- Holds the shaft seal where a rover's drive shaft leaves the hull.
- Datum: the hull's outer face on the shaft's axis; depth runs inward.
- Shaft: 20 mm, 150 rpm. Seal: 20 × 35 × 7, pressed in from outside.
- The hull wall has a 41 mm hole. Behind it the gearbox spacer has a 40 mm bore, true to the shaft, from depth 2.5 to 12.
- Four M6 screws on a 75 mm circle hold the gearbox. Two of them must hold it before this part goes on, and their heads, 10 across and 6 high, stand on the hull's face.
- The track's inner edge is 32 mm outside the datum.
- Mud and spray; no shaft load. The housing is bedded in sealant on the hull's face.
- 40 a year, two per rover.

A seal lasts only if it runs true to the shaft, and the sheet-metal wall can't ensure that. So a 39.95 mm pilot, 10 mm long, passes through the wall and sits 7.5 mm deep in the spacer's bore. I turn the housing from a slice of 6061 bar and anodise it, because it lives in mud.

The seal's seat is 35 mm across and 7.5 mm deep, so the seal lies 0.5 mm below the rim. A 50 mm boss leaves 7.5 mm of wall round it. Behind the seal the bore is 24 mm, which clears the shaft by 2 mm.

The flange is 108 mm across and 6 mm thick. Two 11 mm holes swallow the heads of the screws that already hold the gearbox, and the flange lies flat over them. Two 6.6 mm holes take the other pair, which clamps housing and gearbox together. The holes are drilled in a jig.

The model, in CadQuery:

```python
"""Seal housing. z = 0 is the hull's outer face and z points outward, so the brief's depths are negative here."""

import cadquery as cq

CLEAR = {3: 3.4, 4: 4.5, 5: 5.5, 6: 6.6, 8: 9, 10: 11, 12: 13.5, 16: 17.5}  # clearance holes, ISO 273
LEAD_IN = 0.5
PIN_PLAY = 0.05
GEARBOX_BOLT_R = 37.5
SEAL_PILOT = 40
SEAL_PILOT_LENGTH = 10
SEAL_FLANGE = 6
SEAL_BOSS = 12
SEAL_D = 35
SEAL_W = 7

HOUSING_HOLES = [(45, 11), (135, CLEAR[6])]  # two screws hold the gearbox alone, their heads sunk in the seal housing

seat, pilot, tip = SEAL_D / 2, (SEAL_PILOT - PIN_PLAY) / 2, -SEAL_PILOT_LENGTH
housing = (
    cq.Workplane("XZ")
    .polyline([(12, tip), (pilot - LEAD_IN, tip), (pilot, tip + LEAD_IN), (pilot, 0), (54, 0), (54, SEAL_FLANGE - 1), (53, SEAL_FLANGE), (25, SEAL_FLANGE),
               (25, SEAL_BOSS), (seat + LEAD_IN, SEAL_BOSS), (seat, SEAL_BOSS - LEAD_IN), (seat, SEAL_BOSS - SEAL_W - 0.5), (12, SEAL_BOSS - SEAL_W - 0.5)])
    .close()
    .revolve(360, (0, 0), (0, 1))
)
for start, d in HOUSING_HOLES:
    housing = housing.cut(
        cq.Workplane("XY")
        .polarArray(GEARBOX_BOLT_R, start, 360, 2)
        .circle(d / 2)
        .extrude(SEAL_BOSS, both=True)
    )

result = housing
```
